This is the visible front of a titrator's control unit, 96 mm wide and 267 mm high. It lies against a steel wall 1.5 mm thick. From its lower left corner, M3 x 5 screws come through that wall at x = 18 and 70, z = 60 and 242 mm. Three 3 mm status lamps with 3.8 mm rims show through; the wall has a slot for them, 8 mm wide and 24 high, centred at x = 85, z = 228. The case's roof has a lip that hangs down in front of the wall to z = 251, between 1.2 and 2.7 mm from it. Titrant spilt on the roof must run off outside. No screws may show in front. We make 200 units a year.

A flat panel with pockets at 200 a year suits routing from ABS sheet, which also bears splashes of dilute titrant. I take 8 mm, because the back has to hold screw inserts and a rebate without marking the face.

Four holes, 4 mm wide and 5 mm deep, take melted-in M3 inserts and leave 3 mm in front of them. The lamps stand 7 mm apart at z = 221, 228 and 235, inside the wall's slot. Each has a 3.05 mm hole, widened to 4.2 mm from behind, so its rim stops 3 mm from the face.

Along the top of the back runs a rebate 3 mm deep and 17 mm high. It clears the roof's lip and is open at both ends, so what gets past the edge drains out at the sides. Four grooves, 2.5 mm deep, run across the lower face from x = 17 mm to the right edge.

The model, in OpenSCAD:

```openscad
// Control front.

$fn = 96;

CONTROL_W = 96;
CONTROL_H = 267;
FRONT_T = 8;
FRONT_CORNER = 2;
GROOVE_Z = [15, 25, 35, 45];
GROOVE_X = 17;
GROOVE_W = 3;
GROOVE_DEEP = 2.5;
LAMP_X = 85;
LAMP_Z = [221, 228, 235];
FRONT_SCREWS = [for (x = [18, 70], z = [60, 242]) [x, z]];
ROOF_LIP = 16;
FRONT_REBATE = [3, ROOF_LIP + 1];
eps = 0.01;

// A hole from the back face towards the front.
module drill(d, depth, x, z) {
    translate([x, FRONT_T + eps, z])
        rotate([90, 0, 0])
            cylinder(d = d, h = depth + eps);
}

module panel() {
    translate([0, FRONT_T, 0])
        rotate([90, 0, 0])
            linear_extrude(FRONT_T)
                offset(r = FRONT_CORNER)
                    offset(delta = -FRONT_CORNER)
                        square([CONTROL_W, CONTROL_H]);
}

// Round at the left end, open at the right edge.
module groove(z) {
    translate([0, GROOVE_DEEP, z])
        rotate([90, 0, 0])
            linear_extrude(GROOVE_DEEP + eps)
                hull()
                    for (x = [GROOVE_X + GROOVE_W / 2, CONTROL_W + GROOVE_W])
                        translate([x, 0])
                            circle(d = GROOVE_W);
}

module rebate() {
    translate([-eps, FRONT_T - FRONT_REBATE[0], CONTROL_H - FRONT_REBATE[1]])
        cube([CONTROL_W + 2 * eps, FRONT_REBATE[0] + eps, FRONT_REBATE[1] + eps]);
}

difference() {
    panel();

    for (z = GROOVE_Z)
        groove(z);

    rebate();

    // inserts
    for (p = FRONT_SCREWS)
        drill(4, 5, p[0], p[1]);

    // lamps and their rims
    for (z = LAMP_Z) {
        drill(3.05, FRONT_T + eps, LAMP_X, z);
        drill(4.2, FRONT_T - 3, LAMP_X, z);
    }
}
```
